An electrics bay at the front of a machine needs a door that one person can take right off, without tools beyond its key.

Datum: the front panel's outer face, and the middle of the doorway's lower edge.

- The panel is 1.52 mm sheet. The doorway is 1320 mm wide and 283 mm high.
- Two upright slots in the panel, 5 mm wide, stand 695.2 mm either side of the middle, from 287 to 326 mm up.
- Two flush latches snap into openings of 140 x 34 mm, centred 375 mm either side and 258 mm up. Their shafts suit a door face 20 mm ahead of the panel.
- Side walls stand 700 mm either side of the middle. A ledge above leaves 346 mm of height.
- Unlocked, the door must stay in place until it is lifted. Dust should be kept out.

A lift-off door needs no hinges, only edges that hook behind the panel. I fold it from 1.52 mm DC01 as a shallow pan, 1392 x 330 mm and 20 mm deep, which suits the latches and makes the large face stiff. It laps the doorway by 36 mm at each side and 47 mm at the top, against dust.

Along the foot the sheet runs back through the doorway and turns down 10 mm behind the panel. This hook, 1314 mm long, carries the door's weight on the doorway's lower edge.

Beyond the hook's ends the foot's flange runs on from 657 to 692 mm either side of the middle, there only 20 mm deep, so that it ends against the panel. If it stopped with the hook, it would leave a hole of about 37 x 18 mm at each lower corner, open to the doorway behind the face. The bends still leave a notch of about 3.5 mm at each of the door's four corners, which is closed from inside with a bead of sealant after painting.

A hook alone would let the unlocked door tip forward. So each side flange has a nose that passes the panel's slot and drops 10 mm behind it. Lifting the door 12 mm frees hook and noses together. Its top then stands at 342 mm, still under the ledge.

The noses are cut in line with the side flanges, so they need no bend of their own. Two openings take the latches.

CAD program (build123d, mm):

```python
"""Door, drawn in its place in the machine: x from the middle, y to the rear, z up from the floor. The brief's datum lies at y = 118.155, z = 232."""

import math
from build123d import *

SHEET, BEND = 1.52, 2  # 16 gauge cover sheet and its inside radius
OUTER_BEND = BEND + SHEET
SIDES = (-1, 1)  # left, right
LEG_D = 76.2
LEG_YS = (180, 1740, 3300)
SKIN_BRACKET = (22.225, 31.75)
FRONT_SKIN_Y = LEG_YS[0] - LEG_D / 2 - SKIN_BRACKET[0] - SHEET
DOOR_HALF, DOOR_ZS, DOOR_DEPTH = 696, (232, 562), 20
DOORWAY_HALF = 660
HOOK_DROP = 10
DOOR_NOSE_ZS = (520, 545)
LATCH_X = 375
LATCH_Z = 490
LATCH_SIZE = (150, 44)
X = Vector(1, 0, 0)
Y = Vector(0, 1, 0)
Z = Vector(0, 0, 1)
CUT = Mode.SUBTRACT


def on(at, way, across=None):
    """A place whose z points the given way, and whose x points across."""
    return Plane(origin=at, x_dir=across, z_dir=way).location


def about(half, middle=0):
    return middle - half, middle + half


def block(xs, ys, zs, mode=Mode.ADD):
    with Locations((sum(xs) / 2, sum(ys) / 2, sum(zs) / 2)):
        Box(*(abs(b - a) for a, b in (xs, ys, zs)), mode=mode)


def outline(points):
    """A face through corners (u, v) or (u, v, radius)."""
    spots, corners, edges = [Vector(*p[:2]) for p in points], [], []
    for k, (spot, point) in enumerate(zip(spots, points)):
        back, ahead = (spots[k - 1] - spot).normalized(), (spots[(k + 1) % len(spots)] - spot).normalized()
        radius, half = point[2] if len(point) > 2 else 0, math.radians(back.get_angle(ahead)) / 2
        leg = radius / math.tan(half)
        corners.append((spot + back * leg, spot + (back + ahead).normalized() * (radius / math.sin(half) - radius) if radius else None, spot + ahead * leg))
    for (start, crown, end), following in zip(corners, corners[1:] + corners[:1]):
        if crown is not None:
            edges.append(Edge.make_three_point_arc(start, crown, end))
        if (following[0] - end).length > 1e-6:
            edges.append(Edge.make_line(end, following[0]))
    return Face(Wire(edges))


def oblong(us, vs, r=0):
    return outline([(us[0], vs[0], r), (us[1], vs[0], r), (us[1], vs[1], r), (us[0], vs[1], r)])


def folded(points, t=SHEET, r=BEND):
    """The section of a folded sheet, whose metal lies left of the line; a third number is that bend's inside radius."""
    spots = [Vector(*p[:2]) for p in points]
    lefts = [Z.cross(b - a).normalized() for a, b in zip(spots, spots[1:])]
    near, far = [], []
    for k, spot in enumerate(spots):
        before, after = lefts[max(k - 1, 0)], lefts[min(k, len(lefts) - 1)]
        turn, inside = before.cross(after).Z, points[k][2] if len(points[k]) > 2 else r
        radii = (0, 0) if abs(turn) < 1e-9 else (inside + t, inside) if turn > 0 else (inside, inside + t)
        other = spot + (before + after) * (t / (1 + before.dot(after)))
        near.append((spot.X, spot.Y, radii[0]))
        far.append((other.X, other.Y, radii[1]))
    return outline(near + far[::-1])


def pull(faces, axis, span, mode=Mode.ADD):
    """Extrudes a section, or a list of them, along x (drawn in y, z), y (in x, z) or z (in x, y)."""
    plane, way = {"x": (Plane.YZ.offset(span[0]), X), "y": (Plane.XZ.offset(-span[0]), Y), "z": (Plane.XY.offset(span[0]), Z)}[axis]
    extrude(Sketch(faces if isinstance(faces, list) else [faces]).moved(plane.location), amount=abs(span[1] - span[0]), dir=way * math.copysign(1, span[1] - span[0]), mode=mode)


def flange(start, end, out, way, height, t=SHEET):
    """A square flange on the edge from start to end of a panel's outer face: the bend goes out, and the flange stands the given way."""
    run = Vector(end) - Vector(start)
    section = folded([(0, 0), (BEND + t, 0), (BEND + t, height)], t)
    extrude(section.moved(on(start, out.cross(way), out)), amount=run.length, dir=run.normalized())


y, half, (foot, top) = FRONT_SKIN_Y - DOOR_DEPTH, DOOR_HALF - OUTER_BEND, DOOR_ZS
low, high, hook = foot + OUTER_BEND, top - OUTER_BEND, FRONT_SKIN_Y + SHEET + 2.5
(under, over), behind = DOOR_NOSE_ZS, hook - SHEET
nose = [(FRONT_SKIN_Y, under), (behind, under), (behind, under - HOOK_DROP, 2), (behind + 8, under - HOOK_DROP, 2), (behind + 8, over, 4), (FRONT_SKIN_Y, over)]
with BuildPart() as door:
    block(about(half), (y, y + SHEET), (low, high))
    pull(folded([(y, low), (y, foot), (hook, foot), (hook, foot - HOOK_DROP)]), "x", about(DOORWAY_HALF - 3))  # hooks over the doorway's edge
    flange((0.5 - half, y, high), (half - 0.5, y, high), Z, Y, DOOR_DEPTH)
    for s in SIDES:
        flange((s * half, y, low + 0.5), (s * half, y, high - 0.5), X * s, Y, DOOR_DEPTH)
        flange((s * (DOORWAY_HALF - 3), y, low), (s * (half - 0.5), y, low), -Z, Y, DOOR_DEPTH)  # shuts the corner beside the hook against dust
        pull(outline(nose), "x", (s * DOOR_HALF, s * (DOOR_HALF - SHEET)))  # keeps the unlocked door upright
        pull(oblong(about(LATCH_SIZE[0] / 2 - 5, s * LATCH_X), about(LATCH_SIZE[1] / 2 - 5, LATCH_Z)), "y", (y, y + SHEET), CUT)

result = door.part
```
